This plate closes the underside of a small four-rotor aircraft, carries its battery and shares out its current. From the plate's centre, y forward, each of four arms at 45° is held by two M2.5 screws, 55 mm out and 10.3 mm to either side. An aluminium mast foot, 25 x 27 mm, takes M2.5 screws at x 5.5 and 18.5, y 62 and 82, and a load below hangs on aluminium standoffs with M3 screws at x ±9, y ±30. The battery on top is 42 mm wide, lies from y -77 to 28, and is held by two 20 mm straps. Beneath are a 21 mm wide power module centred at (-10.5, -45) and a 15.6 mm wide plug at (0, -82), both tied on. Each arm pulls outward with 47 N. At 11.1 V, 72 A arrives for seconds by 12 AWG leads and leaves by four 16 AWG pairs; a spare outlet takes another 16 AWG pair and a sensor a 24 AWG pair. One is needed a year, for dry weather.

Structure and supply can share one piece if it is a circuit board: 1.6 mm FR4 with heavy copper on both faces, one for each pole, and both kept clear of the metal screws, the mast foot and the standoffs, as lacquer alone may wear through under clamped metal. A board shop etches, drills and routs it without tooling. The arms load it lightly: 47 N over two screws is 24 N each, or 24 / (2.5 x 1.6) = 6 MPa in bearing.

The core is 114 mm wide, with its corners cut square to the arms. Tabs 56 mm wide reach 88 mm to front and rear, for the mast foot and the battery's tail. Strap slots, 24 x 3 mm, lie at x ±21.6, right beside the pack, so the straps pull straight down. One pair is on the rear tab and the other between the arms, where fingers reach. Small slots beside module and plug take their ties. Solder holes of 3, 1.8 and 1 mm suit the three wire sizes. Two 11 x 28 mm windows open the sides.

CAD program (CadQuery, mm):

```python
"""Lower plate."""

import math

import cadquery as cq

ARM_ANGLES = (45, 135, 225, 315)  # the first two are the front, toward +y
BOARD_T = 1.6
M2_5_CLEAR = 2.7
M3_CLEAR = 3.2
INNER_SCREW, OUTER_SCREW = (32.5, 8), (55, 10.3)
ARM_SCREWS = [(x, side * y) for x, y in (INNER_SCREW, OUTER_SCREW) for side in (1, -1)]
CORE_HALF, CORE_CORNER, TAB_HALF, TAB_END = 57, 38, 28, 88
STRAP_YS, STRAP_W, STRAP_T = (-67, 5), 20, 1.2  # fingers reach one on the rear tab and the other between the arms
SIDE_WINDOW_X, SIDE_WINDOW = 42, (11, 28)
ESC_PAD = (36, 3.6)  # along and across each arm
MAIN_PADS = ((-9, 43), (-18.5, 43))  # plus and minus
SPARE_PADS = ((52, -14), (52, -7))  # plus and minus
SENSOR_PADS = ((-51, 18), (-51, 22))  # plus and minus
MAIN_HOLE, ESC_HOLE, SENSOR_HOLE = 3, 1.8, 1  # plated, for 12, 16 and 24 AWG wire
HANGERS = [(x, y) for x in (-9, 9) for y in (-30, 30)]  # y
TIE_W = 2.5
TIE_T = 1
BATTERY = (42, 105, 26)
MODULE, MODULE_AT = (21, 23, 9), (-10.5, -45)
XT60 = (15.6, 8, 16)
PLUG_TIE_Y = -82
MAST_AT = (12, 72)
MAST_FLANGE_HOLES = [(x, y) for x in (-6.5, 6.5) for y in (-10, 10)]  # y
MAST_SCREWS = [(MAST_AT[0] + x, MAST_AT[1] + y) for x, y in MAST_FLANGE_HOLES]


def lower_plate_blank():
    quarter = ((CORE_HALF, CORE_CORNER), (CORE_CORNER, CORE_HALF), (TAB_HALF, CORE_HALF), (TAB_HALF, TAB_END - 4), (TAB_HALF - 4, TAB_END))
    half = [*quarter, *[(-x, y) for x, y in quarter[::-1]]]
    straps = [(s * (BATTERY[0] + STRAP_T) / 2, y) for s in (1, -1) for y in STRAP_YS]
    ties = [(x + s * (wide + TIE_T) / 2, y) for wide, (x, y) in ((MODULE[0], MODULE_AT), (XT60[0], (0, PLUG_TIE_Y))) for s in (1, -1)]
    windows = (
        cq.Workplane("XY")
        .pushPoints([(SIDE_WINDOW_X, 0), (-SIDE_WINDOW_X, 0)])
        .rect(*SIDE_WINDOW)
        .extrude(BOARD_T)
        .edges("|Z")
        .fillet(3)
    )
    return (
        cq.Workplane("XY")
        .polyline([*half, *[(-x, -y) for x, y in half]])
        .close()
        .extrude(BOARD_T)
        .edges("|Z")
        .fillet(3)
        .cut(windows)
        .pushPoints(straps)
        .slot2D(STRAP_W + 4, 3, 90)
        .cutBlind(BOARD_T)
        .pushPoints(ties)
        .slot2D(TIE_W + 2.5, 2, 90)
        .cutBlind(BOARD_T)
    )


def on_arms(points):
    """Points given along and across an arm, on all four arms."""
    turns = [(math.cos(math.radians(angle)), math.sin(math.radians(angle))) for angle in ARM_ANGLES]
    return [(x * c - y * s, x * s + y * c) for c, s in turns for x, y in points]


LOWER_PLATE_HOLES = [(p, M2_5_CLEAR) for p in on_arms(ARM_SCREWS[2:]) + MAST_SCREWS] + [(p, M3_CLEAR) for p in HANGERS]
WIRE_HOLES = [(p, d) for pads, d in ((MAIN_PADS, MAIN_HOLE), (on_arms([(ESC_PAD[0], s * ESC_PAD[1]) for s in (1, -1)]), ESC_HOLE), (SPARE_PADS, ESC_HOLE), (SENSOR_PADS, SENSOR_HOLE)) for p in pads]

sheet = lower_plate_blank()
for p, d in LOWER_PLATE_HOLES + WIRE_HOLES:
    sheet = sheet.pushPoints([p]).circle(d / 2).cutBlind(BOARD_T)

result = sheet
```
